The column of a hanging camera head is a closed welded box that also houses electronics. This part is its rear and top wall. Datum: the lower rear edge, x forward, z up, y from the middle.

- It is welded between two flat side plates, 141 mm apart. Their edge runs up to z = 71, leans forward by 23 degrees to z = 291, then runs level to x = 214. The corners may be rounded.
- Milled end pieces are welded in at both ends.
- A circuit board of 52 x 84 mm hangs from a lid into the box, centred at x = 173. The lid's seal runs round it on a 63 x 95 mm line, and its M3 screws stand at x = 138 and 201, y = ±52.5. The lid's rear edge is at x = 131.
- The column bends under 360 N m at 3 g.
- 25 a year, used outdoors.

One sheet for rear and top avoids a weld across the corner, where the column bends. I use 5052 because it bends and welds well, 2.5 mm thick.

The blank is laser-cut and rolled at two knees to a 30 mm inside radius, twelve times the thickness, so the sheet doesn't crack. The side plates are cut to the same curve.

The hatch for the board is 58 x 90 mm, 3 mm clear of it all round. That leaves a flat margin for the seal, and the upper knee ends before the lid begins.

The lid's screws need threads. Four M3 holes are tapped straight into the sheet after rolling; 2.5 mm gives five turns, enough for a light lid. The holes open into the box, at least 5 mm outside the seal's line, and rain would creep in along dry threads. So the screws are bedded in non-setting sealant, afresh each time the lid has been off. The skin is painted once the box is welded.

The part in build123d (millimetres):

```python
"""Back skin. The brief's datum, the lower rear edge, lies at x = -351, z = 144 here."""

import math
from build123d import *

ADD = Mode.ADD
CUT = Mode.SUBTRACT
UP = (0, 0, 1)
COLUMN_W, SKIN = 146, 2.5
COLUMN_BACK = -351
COLUMN_FOOT = 144
COLUMN_TOP = 435
COLUMN_END = -137
BACK_KNEE = 215
BACK_LEAN = 23
BACK_BEND = 30
BACK_LINE = [(COLUMN_BACK, COLUMN_FOOT), (COLUMN_BACK, BACK_KNEE), (COLUMN_BACK + (COLUMN_TOP - BACK_KNEE) * math.tan(math.radians(BACK_LEAN)), COLUMN_TOP), (COLUMN_END, COLUMN_TOP)]
LID_SCREWS = [(x, y) for x in (-213, -150) for y in (-52.5, 52.5)]
HATCH = (-207, -149, -45, 45)


def box2(x0, x1, y0, y1, r=0):
    with BuildSketch() as sketch, Locations(((x0 + x1) / 2, (y0 + y1) / 2)):
        RectangleRounded(x1 - x0, y1 - y0, r) if r else Rectangle(x1 - x0, y1 - y0)
    return sketch.sketch


def prism(sketch, low, high, mode=ADD, along="z"):
    """Extrudes a sketch of (x, y) along z, of (x, z) along y, or of (y, z) along x."""
    plane, way = {"z": (Plane.XY.offset(low), UP), "y": (Plane.XZ.offset(-low), (0, 1, 0)), "x": (Plane.YZ.offset(low), (1, 0, 0))}[along]
    extrude(plane * sketch, amount=high - low, dir=way, mode=mode)


def spot(point, out=UP):
    """A place on a face whose outside is toward out."""
    return Plane(point, x_dir=(0, 1, 0) if abs(out[0]) > 0.99 else Vector(1, 0, 0) - Vector(out) * out[0], z_dir=out).location


def spots(points, level, out=UP):
    """Places on a face across x, y or z, each from its two other coordinates."""
    k = [abs(v) for v in out].index(1)
    return [spot((*p[:k], level, *p[k:]), out) for p in points]


def bore(d, depth, mode=CUT):
    Cylinder(d / 2, depth, align=(Align.CENTER, Align.CENTER, Align.MAX), mode=mode)


def bent_band(first, first_r, second, second_r):
    """The face between two lines of the column's outline."""
    with BuildSketch() as sketch:
        with BuildLine():
            FilletPolyline(*first, radius=first_r)
            FilletPolyline(*second, radius=second_r)
            Line(first[0], second[0])
            Line(first[-1], second[-1])
        make_face()
    return sketch.sketch


def shifted(line, by):
    """A line of the column's outline, moved square to itself into the box."""
    ways = [(Vector(b) - Vector(a)).normalized().rotate(Axis.Z, -90) for a, b in zip(line, line[1:])]
    return [tuple(Vector(p) + (m + n) * (by / (1 + m.dot(n))))[:2] for p, m, n in zip(line, ways[:1] + ways, ways + ways[-1:])]


with BuildPart() as part:
    prism(bent_band(BACK_LINE, BACK_BEND + SKIN, shifted(BACK_LINE, SKIN), BACK_BEND), SKIN - COLUMN_W / 2, COLUMN_W / 2 - SKIN, along="y")
    prism(box2(*HATCH, 4), COLUMN_TOP - SKIN, COLUMN_TOP, CUT)
    with Locations(spots(LID_SCREWS, COLUMN_TOP)):
        bore(3, SKIN)  # tapped M3, outside the lid's seal: the screws are bedded in non-setting sealant

result = part.part
```
